We need the plate that closes the back of a steel switch box and hangs it on a busway. Datum is the plate's centre, x along the busway.

- Case walls, 600 x 280 outside, are welded to its front.
- Plug centre at x = -214. Shrouds of 34 x 24 pass through at (30.5; 0, ±38) and (-30.5; ±19) from there, and a post of 18 x 26 at (0, -15). M4 screws from the front hold the plug at (-30.5, ±38) and (30.5, ±57).
- Four hangers at x = ±318. Each has an M6 bolt at y = ±39 and an M6 wing screw at ±65, and both slide 19 outward. The wings sweep 26 across.
- A bar 3 thick passes at y = 56. Its neck sweeps x = -24.2 to 33.3, and its 46 long toe is threaded through at assembly.

The box weighs 17.7 kg and may hang from two hangers for a moment. Indoor use, 3,000 a year.

The plate carries weight, locates the plug and must weld to the walls, so it is flat 2 mm DC01, laser-cut and powder coated with the case.

It is 656 x 280, which leaves a 28 mm flange beyond each end wall. The hanger screws sit 18 mm from the wall, so the 13 mm wing radius turns freely. With two hangers carrying 174 N, each flange bends under 87 N x 18 mm. Spread over 36 mm of plate, that is about 65 MPa.

Each hanger gets one slot, 6.6 wide and 45 between end centres. It takes both screws through the full 19 mm slide, and two screws in one slot keep the hanger square.

The plug's window is one stepped opening, 96 x 63 with a 35 x 101 part for the row of three, 0.5 mm clear of the shrouds. Four 5.4 mm holes take M4 clinch nuts, as 2 mm is too thin for a good thread. The bar's slot is 59.5 x 4.5, which gives its neck 1 mm at each end of travel.

CAD program (build123d, mm):

```python
"""Back plate."""

from math import radians
from build123d import *

LENGTH = 600
WIDTH = 280
BACK_T = 2
FLANGE = 28
BUS_W = 150
HANGER_X = 318
HANGER_SLIDE = 19
CLAMP_Y = 10
BOLT_Y = 36
QUARTER = 90
RESET = 8
SPARE = 5  # degrees that the bar's drive can turn further at each end of its travel, for play and setting
PLUG_X, COLUMN, BAR_PITCH = -214, 30.5, 19
SHROUD_L = 34
SHROUD_W = 24
PLUG_BOLTS = [(x, side * k * BAR_PITCH) for x, k in ((-COLUMN, 2), (COLUMN, 3)) for side in (-1, 1)]
DRIVE_X = 3
MODULE = 2
TEETH = 22
PITCH_R = MODULE * TEETH / 2
OVERTRAVEL = PITCH_R * radians(RESET)
SLIDE_L = 54
TRACK = SLIDE_L + PITCH_R * radians(QUARTER + RESET + 2 * SPARE)
BAR_Y = 56
BAR_T = 3
NECK_W = 16
CUT = Mode.SUBTRACT

with BuildPart() as p:
    with BuildSketch() as window:
        Rectangle(2 * COLUMN + SHROUD_L + 1, 2 * BAR_PITCH + SHROUD_W + 1)
        with Locations((COLUMN, 0)):
            Rectangle(SHROUD_L + 1, 4 * BAR_PITCH + SHROUD_W + 1)
        fillet(window.vertices(), 2)
    opening = extrude(amount=BACK_T, mode=Mode.PRIVATE)
    with BuildSketch():
        RectangleRounded(LENGTH + 2 * FLANGE, WIDTH, 6)
        with GridLocations(2 * HANGER_X, BUS_W - CLAMP_Y - BOLT_Y + HANGER_SLIDE, 2, 2):
            SlotCenterToCenter(BOLT_Y - CLAMP_Y + HANGER_SLIDE, 6.6, rotation=90, mode=CUT)
        with Locations((DRIVE_X + OVERTRAVEL / 2, BAR_Y)):
            RectangleRounded(TRACK - SLIDE_L + NECK_W + 2, BAR_T + 1.5, 0.5, mode=CUT)
    extrude(amount=BACK_T)
    with Locations((PLUG_X, 0)):
        add(opening, mode=CUT)
        with Locations(*PLUG_BOLTS):
            Hole(5.4 / 2)

result = p.part
```
